A small latch lever on a rack rail needs a bearing for its 2.8 mm pivot and an anchor for its return spring. The bearing piece sits on a steel seat that is flat for 7.6 mm along the rail. The pivot's axis lies 4.9 mm above that seat and runs across the rail. The lever's two lugs measure 15.5 mm over their outer faces and turn between the supports. The spring, of 0.8 mm wire, hooks on 2 mm ahead of the pivot's axis, at seat level and mid-width; a 6 mm wide opening in the seat lies below that point. The spring pulls with up to 34 N, and the lever with 90 N along the rail. The need is 80,000 a year, for use indoors.

Two supports and a spring anchor come from one U of DC01 sheet, 1.2 mm thick, stamped in a progressive die. It is projection welded to the seat and plated with it. A flat base would spread the welding current over its whole face and leave the weld to chance, so the die presses two projections into it on the side toward the seat, 3.2 mm across and 0.8 mm high. They stand in line with the pivot's axis, 5.2 mm to either side of mid-width, and so clear the seat's opening and the bends by 0.6 mm each. The model has them as pressed; the weld flattens them and brings the base down to the seat.

The U is 18.4 mm over its ears and 16 mm inside, so the lugs have 0.25 mm a side. The ears are 7 mm wide and rounded about the pivot, which leaves 2 mm of metal round each hole. The holes are 3 mm: 0.2 mm of play lets punched holes in four layers line up without reaming.

The spring's eye is a slot of 2 × 3 mm in the base. It lies over the seat's opening, so the hook can pass round the bar of sheet in front of it. That bar is 1.5 mm wide.

The model, in CadQuery:

```python
"""Saddle, drawn upside down: once welded it meets the seat at y = 10.5, and its ears point to -y.

x runs along the rail, with "ahead" toward -x, and z runs across it from mid-width.
"""

import cadquery as cq

T = 1.5
SEAT_Y = 10.5
PIVOT_X, PIVOT_Y = 20, 5.6
PIVOT_HOLE = 3
SADDLE_T, SADDLE_R, SADDLE_W, SADDLE_H = 1.2, 0.6, 7, 18.4
EYE_X, EYE_W, EYE_H = PIVOT_X - SADDLE_W / 2 + T, 2, 3  # for the latch spring
WELD_Z, WELD_D, WELD_K = 5.2, 3.2, 0.8  # projections: place to either side of mid-width, diameter and height


def rounded_block(top, height, radius):
    """A block from the saddle's free ends up to y = top, rounded along its top."""
    bottom = PIVOT_Y - SADDLE_W / 2
    return (
        cq.Workplane("XY", origin=(PIVOT_X, bottom, 0))
        .box(2 * SADDLE_W, top - bottom, height, centered=(True, False, True))
        .edges(">Y and |X")
        .fillet(radius)
    )


# The bent sheet
sheet = rounded_block(SEAT_Y, SADDLE_H, SADDLE_R + SADDLE_T).cut(
    rounded_block(SEAT_Y - SADDLE_T, SADDLE_H - 2 * SADDLE_T, SADDLE_R)
)

# Round ends with the pivot hole
outline = (
    cq.Workplane("XY", origin=(PIVOT_X, SEAT_Y, 0))
    .slot2D(2 * (SEAT_Y - PIVOT_Y) + SADDLE_W, SADDLE_W, 90)
    .moveTo(0, PIVOT_Y - SEAT_Y)
    .circle(PIVOT_HOLE / 2)
    .extrude(SADDLE_H, both=True)
)

eye = (
    cq.Workplane("XZ", origin=(EYE_X + EYE_W / 2, SEAT_Y, 0))
    .rect(EYE_W, EYE_H)
    .extrude(SADDLE_T)
    .edges("|Y")
    .fillet(SADDLE_R)
)

# Weld projections as pressed: caps of two balls, with hollow backs of the same form
ball_r = (WELD_D**2 / 4 + WELD_K**2) / (2 * WELD_K)
above_base = cq.Workplane("XY", origin=(PIVOT_X, SEAT_Y, 0)).box(
    SADDLE_W, SADDLE_T, SADDLE_H, centered=(True, False, True)
)
projections = (
    cq.Workplane("ZX", origin=(PIVOT_X, SEAT_Y + WELD_K - ball_r, 0))
    .pushPoints([(-WELD_Z, 0), (WELD_Z, 0)])
    .sphere(ball_r)
    .intersect(above_base)
)
hollows = projections.translate((0, -SADDLE_T, 0))

saddle = sheet.intersect(outline).cut(eye).cut(hollows).union(projections)

result = saddle
```
